Join a small gearmotor to the lead screw that lifts a mower's cutting unit. The motor must carry torque only, so your part also passes the screw's upward push to a fixed steel bridge.

Measure down from the bridge's underside.
- Motor shaft: 6 mm with a flat 2.5 mm off centre, ending at 9.0.
- Lead screw journal: 6 mm, from 9.4 down to 15.0, where the 8 mm thread begins, with a 2 mm cross hole at 12.
- A polymer thrust washer, 15 mm across and 1.5 thick, runs between your part and the bridge and needs 0.2 play.
- The brass nut on the screw rises to 15.0 at the top of its travel and should stop against your part.
- Two screw heads under the bridge leave a clear circle of 20 mm.

Push up to 200 N, screw Tr8x2. The space is dry and closed. 1,500 a year.

The space fixes the length: from 1.7 mm below the bridge, leaving room for washer and play, to 15.0, where the nut stops. That is a sleeve 13.3 mm long, turned from stainless 303 bar with a 6 mm bore. At 16 mm across it backs the whole washer and stays 2 mm clear of the screw heads.

The two ends are held differently because they do different work. The lead screw pushes along its axis, so a 2 mm pin goes right through sleeve and journal. 200 N over two shear faces is 100 N each, and the torque of about 0.17 N m adds 28 N at the journal's surface: 104 N on 3.1 mm², or 33 MPa.

The motor shaft passes torque only, so an M3 set screw on its flat is enough, 5.2 mm below the bridge. It can be undone to take the motor away while the pin stays in. With its tip on the flat, a set screw 5 mm long ends 0.5 mm below the sleeve's surface. Both cross holes are made in a jig after turning.

The model, in build123d:

```python
"""Lift coupling. z points up along the screw's axis; the bridge's underside is at z = 262 (ROD_Z1)."""

from math import atan2, copysign, cos, radians, tan
from build123d import *

CUT_HIGH = 75


def box(x0, x1, y0, y1, r=0):
    return [(x0, y0, r), (x1, y0, r), (x1, y1, r), (x0, y1, r)]


CUP_Z = 27
CUP_H = 145
ROD_Z1 = 262
COUPLING_D, THRUST_T, THRUST_PLAY, CROSS_PIN_D = 16, 1.5, 0.2, 2
MOTOR_SHAFT_D = 6


def outline(corners, inset=0, z=0, plane=Plane.XY):
    """A closed wire through corners (x, y, radius), moved inward by inset."""
    points = [Vector(c[0], c[1], z) for c in corners]
    sense = copysign(1, sum(a.X * b.Y - a.Y * b.X for a, b in zip(points, points[1:] + points[:1])))
    bends = []
    for k, corner in enumerate(corners):
        come, go = (points[k] - points[k - 1]).normalized(), (points[(k + 1) % len(points)] - points[k]).normalized()
        turn = atan2(come.cross(go).Z, come.dot(go)) * sense
        tip = points[k] + Vector(-come.Y - go.Y, come.X + go.X) * (sense * inset / (1 + come.dot(go)))
        r = max(corner[2] - copysign(1, turn) * inset, 0.3) if len(corner) > 2 and corner[2] else 0
        run = r * tan(abs(turn) / 2)
        bends.append([tip - come * run, tip + (go - come).normalized() * (r / cos(turn / 2) - r), tip + go * run] if r else [tip])
    edges = []
    for bend, following in zip(bends, bends[1:] + bends[:1]):
        edges += [Edge.make_three_point_arc(*bend)] if len(bend) == 3 else []
        edges.append(Edge.make_line(bend[-1], following[0]))
    return plane.from_local_coords(Wire(edges))


def peg(at, d, z0, z1, draft=0, plane=Plane.XY):
    """A round post, d across at z0, narrowing toward z1 by the draft."""
    base = Plane(plane.from_local_coords((at[0], at[1], z0)), x_dir=plane.x_dir, z_dir=plane.z_dir * copysign(1, z1 - z0))
    if not draft:
        return Solid.make_cylinder(d / 2, abs(z1 - z0), base)
    return Solid.make_cone(d / 2, d / 2 - abs(z1 - z0) * tan(radians(draft)), abs(z1 - z0), base)


def turned(section):
    """A piece turned about z from its section (radius, z)."""
    with BuildPart() as piece:
        with BuildSketch(Plane.XZ):
            add(Face(outline(section)))
        revolve(axis=Axis.Z)
    return piece.part


def chamfered(section, size=0.4):
    """The section with its corners broken; (radius, z, size) sets one corner's own."""
    out = []
    for before, corner, after in zip(section[-1:] + section, section, section[1:] + section[:1]):
        cut, tip = corner[2] if len(corner) > 2 else size * bool(corner[0]), Vector(*corner[:2])
        out += [tuple(round(v, 3) for v in tip + (Vector(*other[:2]) - tip).normalized() * cut)[:2] for other in (before, after)] if cut else [corner[:2]]
    return out


CUP_TOP = CUP_Z + CUP_H
COUPLING_Z, COUPLING_TOP = CUT_HIGH + CUP_TOP, ROD_Z1 - THRUST_PLAY - THRUST_T
CROSS_PIN_Z = COUPLING_Z + 3
LEAD_SET_Z = COUPLING_TOP - 3.5
COUPLING_SECTION = chamfered(box(MOTOR_SHAFT_D / 2, COUPLING_D / 2, COUPLING_Z, COUPLING_TOP, 0.3))

with BuildPart() as coupling:
    add(turned(COUPLING_SECTION))
    add([peg((0, LEAD_SET_Z), 3, 0, -COUPLING_D, 0, Plane.XZ), peg((0, CROSS_PIN_Z), CROSS_PIN_D, -COUPLING_D, COUPLING_D, 0, Plane.YZ)], mode=Mode.SUBTRACT)

result = coupling.part
```
